Each motor pod on the drone needs a tail that closes it from below, streamlines it, and comes off quickly for access to the plugs inside. Make 180 a year.

Heights are below the arm's axis, on the pod's vertical axis. The pod ends at 79, where it is 45.2 in outside radius and narrows by about 0.1 per mm. Above that edge its bore is 88.0 in diameter for 8 mm. A hexagonal post, 5.5 across flats, comes down the middle and ends at 130 with an M3 thread.

Plugs and cable loops fill the pod out to radius 38.5 down to 108, then curve in to about 37.7 at 116 and 36 at 122; they end at 130. Rain and cooling air come in from above, so water must not collect. Outside there is only wind and prop wash.

One screw into the post is the quickest fixing, and the tip is the natural way to reach it. A tube with a 6.4 bore therefore runs up the middle from the tip. It ends in a 4 mm floor with a 3.4 hole, which seats on the post at 130.

The same bore is the drain. Water gathers round the foot of the tube, and a 3 mm cross hole just above the bottom lets it in and out through the tip.

A spigot, 87.6 across and 8 long, centres the cone in the pod with 0.2 of play all round. The outside starts flush at radius 45.2 and keeps the pod's slope, then tapers to the tip at 204. It stays wide as far as the cable loops need.

The inner tube and closed shape would need a costly mould, so it is printed in PA12 powder with walls of about 1.4 or more, then filled and painted. Only near 180 does the outer wall thin to about 0.9. Powder printing still makes that, and only wind and prop wash load it, but it must be sanded lightly there.

The model, in CadQuery:

```python
"""Pod cone."""

import math
import cadquery as cq

CLEAR = {2.5: 2.9, 3: 3.4, 4: 4.5, 5: 5.5, 6: 6.6}
POD_R = 51
POD_WAIST = 34
POD_SEAM = -79
POD_TIP = -204
POD_FLANK_R = 1100
CONE_FLANK, CONE_WALL, CONE_SPIGOT = ((38, -124), (26, -164), (13, -192)), 1.4, 8
SEAT_WALL, CONE_PLAY = 1.2, 0.2  # the pod's wall that is left where its bore is routed to size for the cone; the cone's play all round
MOUNT_KEEL = -30
CONE_POST_L = 100
CONE_FLOOR = 4
CONE_SEAT = MOUNT_KEEL - CONE_POST_L


def pod_radius(z, inset=0):
    return POD_R - POD_FLANK_R + math.sqrt((POD_FLANK_R - inset) ** 2 - min(z - POD_WAIST, 0) ** 2)


CONE_SEAT_R = round(pod_radius(POD_SEAM, SEAT_WALL), 1)


def make_pod_cone():
    """The tail of the pod. One screw, reached through the drain at its tip, holds it; behind it lie the motor's screws
    and the speed controller's plugs. The arm's axis is at z = 0 and z points up, so heights below it are negative."""
    seam, neck = pod_radius(POD_SEAM), CONE_SEAT_R - CONE_PLAY
    top, floor, bore, tube, sump = POD_SEAM + CONE_SPIGOT, CONE_SEAT - CONE_FLOOR, 3.2, 4.6, POD_TIP + 4
    tangents = [cq.Vector(-0.11, -1).normalized(), cq.Vector(-1, -0.5).normalized() * 0.8]
    cone = (
        cq.Workplane("XZ")
        .moveTo(seam, POD_SEAM)
        .spline([*CONE_FLANK, (bore, POD_TIP)], tangents=tangents, scale=False, includeCurrent=True)
        .lineTo(bore, floor)
        .lineTo(CLEAR[3] / 2, floor)
        .lineTo(CLEAR[3] / 2, CONE_SEAT)
        .lineTo(tube, CONE_SEAT)
        .lineTo(tube, sump)
        .spline(
            [*[(r - CONE_WALL * 1.15, z) for r, z in CONE_FLANK[::-1]], (neck - CONE_WALL, POD_SEAM - 8)],
            includeCurrent=True,
        )
        .lineTo(neck - CONE_WALL, top)
        .lineTo(neck, top)
        .lineTo(neck, POD_SEAM)
        .close()
        .revolve(360, (0, 0, 0), (0, 1, 0))
    )
    drain = cq.Workplane("YZ", origin=(-tube, 0, sump + 2)).circle(3 / 2).extrude(2 * tube)
    return cone.cut(drain)


result = make_pod_cone()
```
